Wet clippings thrown up by a mower's blade wind round the motor's shaft and wear its seal; this part spins with the blade at 3500 rpm and flings them away. Heights are from the blade's upper face. The blade is 56 mm wide under this part. A steel carrier lies on the blade: a flange 22 x 50 mm with rounded ends, 7 mm thick, and above it an 18 mm round boss up to 15 mm. The heads of the motor's screws, on a 22 mm radius, hang down to 14.8 mm, and the motor's mounting is at 18 mm. The part drives nothing, but it must not creep round or work loose when the blade strikes a root. It lives in grass juice and wet, and 20,000 are needed each year.

Glass-filled nylon is tough in wet grass and elastic enough for a press fit, so no screw is needed. The bore is 17.9 mm on the 18 mm boss: a stretch of 0.1 / 18, or 0.56%, which the collar's 2.2 mm wall can hold.

The slinger is a 70 mm disc, 2.5 mm thick, lying on the carrier's flange. Its rim hangs down to 1 mm above the blade, so it covers the flange and leaves little gap for grass above the blade. Beside the blade's two long edges the hollow is open below, by up to 4.6 mm. Clippings can pack in there, but the closed disc keeps them from the shaft, and they can be cleaned out when the blade is off. The disc's top is at 9.5 mm, 5 mm below the motor's screw heads.

Friction alone might let it creep in a strike, so two ribs under the disc stand along the flange's long sides with about 0.1 mm of play and key it. At 3500 rpm the rim moves at 12.8 m/s, and the hoop stress is only about 0.2 MPa. Everything draws in one direction, and the core forms the hollow and the ribs.

The part in CadQuery (millimetres):

```python
"""Blade hub. A slinger on the carrier's boss, which keeps clippings from the motor's shaft; two ribs key it to the flange. The blade's upper face is at z = 77."""

import math
import cadquery as cq

GROUND = 15
PRESS = 0.05
LAND = 7  # height of the collar above the flange; its bore is straight, without draft
BLADE_Z = GROUND + 60
BLADE_T = 2
CARRIER = (11, 25, 7)
CARRIER_BOSS = (18, 15)


def lean(height, draft=1.0):
    return abs(height) * math.tan(math.radians(draft))


def turned(profile):
    """A profile of (radius, z) revolved about z."""
    return cq.Workplane("XZ").polyline(profile).close().revolve(360, (0, 0), (0, 1))


def rib(x, length, tip, root, t=1.6, draft=0.6):
    """A rib along y; it has its size at the tip and grows toward the root."""
    grow = 2 * lean(root - tip, draft)
    return (
        cq.Workplane("XY", origin=(x, 0, tip))
        .rect(t, length)
        .workplane(offset=root - tip)
        .rect(t + grow, length + grow)
        .loft(ruled=True)
    )


rim, seat, bore = BLADE_Z + BLADE_T + 1, BLADE_Z + BLADE_T + CARRIER[2], CARRIER_BOSS[0] / 2 - PRESS
hub = turned([
    (bore + 0.4, seat),
    (32.4, seat),
    (32.6, rim),
    (35, rim),
    (34.8, seat + 1.5),
    (33.8, seat + 2.5),
    (bore + 2.4, seat + 2.5),
    (bore + 2.2, seat + LAND),
    (bore, seat + LAND),
    (bore, seat + 0.4),
])
for s in (-1, 1):
    hub = hub.union(rib(s * (CARRIER[0] + 1.05), 2 * 31.4, rim + 1, seat + 1, 1.8))

result = hub
```
